Front half of the head that a person holds to drive a pallet truck by hand. Datum: the head's lower edge on the centre line, and the flat joint with the rear half; mm.

- A loop grip on each side for a gloved hand, about 30 thick once both halves are joined.
- Four 4.2 mm tapping screws come from the rear half, at (±78, 52) and (±150, 145).
- A throttle shaft of 10 lies across the head in the joint, 120 up. Its housing is 84 wide, from 106 to 138 up, and reaches 12 into this half. A thumb lever on each end of the shaft stands in the loop's opening, from 64 to 78 off centre.
- An adhesive trim strip, 52 wide and 142 high, covers the middle of the front.
- Room: 360 wide, 190 high, 25 deep.
- People push with up to 400 N; the truck gets knocked.
- No screw may show in front. 300 a year.

A hollow grip that is gripped and knocked every day wants a tough, stiff plastic with a smooth skin. I mould it in glass-filled nylon, PA6-GF30, with 3 mm walls.

At 300 a year the tool should be simple, so everything draws straight off the joint. The middle has 1.5° of draft and the screw bosses taper. The shaft passes through a half-round notch of 10.4 mm in the joint face, which needs no slide.

The middle is 20 mm deep, which clears the throttle's housing. The loops are 15 mm deep, half of a 30 mm grip, and their front edges are rounded by 12.5 mm for the palm. Each opening is about 80 by 60 mm, but along the 35 mm next to the outer bar its lower edge drops to 39 mm up. Four gloved fingers need about 100 mm side by side. Without the drop the outer bar would offer 56 mm, and the upper bar has only about 60 mm beside the thumb lever; with it the outer bar offers 101 mm. The loops' underside lies level at 10 mm up, which makes the lower bar 29 mm high under the drop and keeps it inside the room. The nearest screw is 21 mm from the deepened part. The rear half has to match: I ask its designer for the same openings and the same outline, with its lower corners at (±162, 10) rounded by 45 mm.

The bosses have blind holes, 11.5 mm deep and narrowing from 3.4 mm, in which the tapping screws cut their own thread. The front stays closed. The sprue sits in the middle, where the trim strip hides its mark.

CAD program (CadQuery, mm):

```python
"""Front shell. The joint lies at x = -36 and the front looks along -X; Y runs across, and the head's lower edge is at z = 1098."""

import cadquery as cq

SIDES = (-1, 1)
HEAD_LOW = 1098
HEAD_TOP = 1268
HEAD_SPLIT = -36
HEAD_FRONT = -56
HEAD_HALF = 168
GRIP_D = 30
HEAD_WALL, HEAD_DRAFT, THROTTLE_Z = 3, 1.5, 1218

# the joint, seen from the front: z points along -X
PARTING = cq.Plane(origin=(HEAD_SPLIT, 0, 0), xDir=(0, -1, 0), normal=(-1, 0, 0))
SHELL_SCREWS = [(s * y, z) for s in SIDES for y, z in ((78, 1150), (150, 1243))]


def outline(points, grow=0):
    """A polygon; the third number rounds that corner."""
    wire = cq.Wire.makePolygon([cq.Vector(y, z, 0) for y, z, _ in points], close=True)
    for y, z, r in points:
        corner = min(wire.Vertices(), key=lambda v: (v.Center() - cq.Vector(y, z, 0)).Length)
        wire = wire.fillet2D(r, [corner])
    if grow:
        wire = wire.offset2D(grow, "arc")[0]
    return cq.Sketch().face(wire)


def both_sides(points):
    return points + [(-p[0], *p[1:]) for p in points[::-1]]


def head_body(inset):
    """The front half of the head as a solid, inset from its outside."""
    loop = both_sides([(HEAD_HALF - 6, HEAD_LOW + 10, 45), (HEAD_HALF + 4, HEAD_TOP - 2, 42)])
    window = [(58, 1176, 14), (99, 1179, 18), (99, 1137, 14), (HEAD_HALF - 34, 1137, 14),  # deeper beside the outer bar, for four gloved fingers
              (HEAD_HALF - 28, HEAD_TOP - 30, 16), (58, HEAD_TOP - 30, 14)]
    middle = both_sides([(45, HEAD_LOW, 15), (55, 1190, 200), (55, HEAD_TOP, 16)])
    block = (
        cq.Workplane(PARTING)
        .placeSketch(outline(middle, -inset))
        .extrude(HEAD_SPLIT - HEAD_FRONT - inset, taper=HEAD_DRAFT)
        .faces("<X").edges().fillet(11 - inset)
    )
    opening = cq.Workplane(PARTING).placeSketch(outline(window, inset)).extrude(40, both=True)
    return (
        cq.Workplane(PARTING)
        .placeSketch(outline(loop, -inset))
        .extrude(GRIP_D / 2 - inset)
        .cut(opening)
        .cut(opening.mirror("XZ"))
        .faces("<X").edges().fillet(GRIP_D / 2 - 2.5 - inset)
        .union(block)
    )


def screw_cones(d0, d1, z0, z1):
    """A cone at each shell screw, from diameter d0 at depth z0 to d1 at z1."""
    cone = cq.Solid.makeCone(d0 / 2, d1 / 2, z1 - z0, cq.Vector(0, 0, z0), cq.Vector(0, 0, 1))
    return (
        cq.Workplane(PARTING)
        .workplane(offset=-HEAD_WALL)
        .pushPoints(SHELL_SCREWS)
        .eachpoint(lambda place: cone.moved(place), useLocalCoordinates=True)
    )


hollow = head_body(HEAD_WALL).cut(screw_cones(8.5, 9.1, 2, 17))
throttle = cq.Workplane("XZ", origin=(HEAD_SPLIT, 0, THROTTLE_Z)).circle(10.4 / 2).extrude(60, both=True)

result = (
    head_body(0)
    .cut(hollow)
    .cut(throttle)
    .cut(screw_cones(3.4, 3.15, 2, 14.5))
)
```
